Design the upright housing for the operator's controls at a clean-room load station; it is wiped with alcohol, and 20 a year are made. Take the side face of the frame post on its left, the front plane and the deck's top as zero. Four control panels, 151 × 146 mm, are centred 114 mm across at heights of 442, 637, 927 and 1,122 mm, each on four M4 screws at ±67 and ±65 mm, with parts up to 30 mm deep behind. An emergency button (22.3 mm hole, 47 mm deep) sits at 114 across and 782 up, a wrist-strap socket M8 × 0.75 at 109 and 69. The post has M5 threads 20 mm behind the front at the panels' four heights. Cables rise from the deck at 110 across, 70 mm back. A separate flat plate will close the back.

Everything is reached from the front, so the housing is a deep tray with its face to the operator: 304 sheet, 2 mm, laser cut, four flanges folded back 100 mm, welded at the corners, then polished. Bare polished steel has no coating for alcohol to attack.

The face is 218 × 1,210 mm. Its foot ends 6 mm above the deck, so the deck can be wiped beneath it. The 100 mm depth takes the 47 mm button and leaves a lane for cables behind it.

Behind each panel is a window of 121 × 116 mm, which passes all the switches yet leaves a rim for the M4 threads. In 2 mm they have nearly three turns, enough for light panels on four screws each.

The left flange carries four 5.5 mm holes for the post's screws, which can be reached through the windows. A 36 mm hole in the bottom flange lets the cables in.

Below their bends the flanges meet edge to edge, and the corners are welded over the full depth and ground flush ahead of the polishing. With flanges 3 mm shorter at both ends, each of the four corners would stand open by 4 mm over the full depth, and alcohol wiped over the top could run in to the switches. The weld also fills the small notch that the bends need at each corner of the face.

The part in OpenSCAD (millimetres):

```openscad
// Column, drawn about the middle of its face: x to the right, y up, the front on z = 0.
// The places below count from the post's far side and from the floor: 40 mm more across and 458 mm more up than in the brief.

$fn = 96;

BOX = 40;
SHEET = 2;
CLEAR_5 = 5.5;
GROMMET_HOLE = 30;
COLUMN_W = 218;
COLUMN_H = 1210;
COLUMN_D = 100;
COLUMN_Z = 1069;
COLUMN_X = BOX + COLUMN_W / 2;
KEYPAD_W = 151;
KEYPAD_H = 146;
KEYPAD_X = 154;
KEYPAD_ZS = [900, 1095, 1385, 1580];
KEYPAD_SCREW = [67, 65];
STOP_Z = 1240;
STOP_HOLE = 22.3;
EARTH_JACK_Z = 527;
COLUMN_WAY = [150, 70];
eps = 0.01;

// Upright section from bottom to top, its two upper corners rounded.
module arch(w, bottom, top, r) {
    hull() {
        translate([-w / 2, bottom]) square([w, top - r - bottom]);
        for (side = [-1, 1])
            translate([side * (w / 2 - r), top - r]) circle(r);
    }
}

// Block from bottom to top, its four upper edges rounded; each section cuts the other to length.
module rounded_block(w, h, bottom, top, r) {
    intersection() {
        rotate([90, 0, 0]) linear_extrude(h + 1, center = true) arch(w, bottom, top, r);
        rotate([0, 0, 90]) rotate([90, 0, 0]) linear_extrude(w + 1, center = true) arch(h, bottom, top, r);
    }
}

// A panel about the origin, its face on z = 0, with four flanges folded to -z at an inside radius of one thickness.
// The corners are drawn as welded and ground flush.
module tray(w, h, depth, t) {
    difference() {
        rounded_block(w, h, -depth, 0, 2 * t);
        rounded_block(w - 2 * t, h - 2 * t, -depth - eps, -t, t);
    }
}

// Cutters through the face panel.
module windows(w, h, r) {
    translate([0, 0, -SHEET - eps])
        linear_extrude(SHEET + 2 * eps)
            offset(r) square([w - 2 * r, h - 2 * r], center = true);
}

module holes(d) {
    translate([0, 0, -SHEET - eps]) cylinder(d = d, h = SHEET + 2 * eps);
}

middle = KEYPAD_X - COLUMN_X;

difference() {
    tray(COLUMN_W, COLUMN_H, COLUMN_D, SHEET);

    for (z = KEYPAD_ZS)
        translate([middle, z - COLUMN_Z, 0]) {
            windows(KEYPAD_W - 30, KEYPAD_H - 30, r = 4);
            for (u = [-1, 1], v = [-1, 1])
                translate([u * KEYPAD_SCREW[0], v * KEYPAD_SCREW[1], 0]) holes(4);
        }
    translate([middle, STOP_Z - COLUMN_Z, 0]) holes(STOP_HOLE);
    translate([0, EARTH_JACK_Z - COLUMN_Z, 0]) holes(8);

    for (z = KEYPAD_ZS)
        translate([-COLUMN_W / 2 - eps, z - COLUMN_Z, -BOX / 2])
            rotate([0, 90, 0]) cylinder(d = CLEAR_5, h = COLUMN_W / 2);
    translate([COLUMN_WAY[0] - COLUMN_X, 0, -COLUMN_WAY[1]])
        rotate([90, 0, 0]) cylinder(d = GROMMET_HOLE + 6, h = COLUMN_H / 2 + eps);
}
```
